Near the robot's hand a hose conduit has to be held well out to the side, clear of the gripper. Design the boom that carries its holder.

At the root is a spigot, 25.3 mm in diameter and 65 mm long, with two M6 threads in its side, 18 and 48 mm from its shoulder. The conduit holder comes with a clamp for 1¼ inch round stock, 50 mm long, centred 445 mm from the shoulder. Fitters want to move it outward by up to 100 mm for other tools. A standard plug for a 1 inch bore closes the open end.

Allow 200 N of pull from the conduit in any direction. 400 a year.

Clamp and spigot point to stock tube: 31.75 mm outside with a 3.175 mm wall has a 25.4 mm bore, 0.1 mm over the spigot. Drawn tube can come about 0.15 mm under size in the bore, though, and then it won't go on. So the first 70 mm must be reamed to 25.4 mm, +0.2/0, before blackening; the upper limit lets in tube that comes 0.15 mm over size. No turning is needed.

At 445 mm, 200 N bends the tube at the spigot's end with 200 × 0.38 = 76 N m, or 41 MPa. S355 steel carries that with a wide margin, also with the holder moved out.

I saw it to 590 mm, which leaves 120 mm beyond the clamp for moving it. Two 6.6 mm holes through one wall, 18 and 48 mm from the end, take the M6 screws. They lie over the spigot, where the bending falls off toward the shoulder. The outer hole still sees up to 76 × 48 / 65 = 56 N m, or 30 MPa, and three times that at its edge: about 90 MPa, or 115 MPa with the holder moved out by 100 mm. S355 carries that too. The tube is blackened.

CAD program (CadQuery, mm):

```python
"""Holder tube."""

import cadquery as cq

CLEAR = {3: 3.4, 4: 4.5, 5: 5.5, 6: 6.6, 8: 9, 10: 11, 12: 13.5, 16: 17.5, 20: 22, 24: 25}

HOLDER_D = 31.75
HOLDER_WALL, HOLDER_LONG, BOOM_SCREWS = 3.175, 590, [(0, 18), (0, 48)]
BOOM_CUTS = (
    cq.Workplane("XZ", origin=(0, HOLDER_D / 2, 0))
    .pushPoints(BOOM_SCREWS)
    .circle(CLEAR[6] / 2)
    .extrude(6)
)

bore = HOLDER_D - 2 * HOLDER_WALL

result = (
    cq.Workplane("XY")
    .circle(HOLDER_D / 2)
    .circle(bore / 2)
    .extrude(HOLDER_LONG)
    .cut(BOOM_CUTS)
)
```
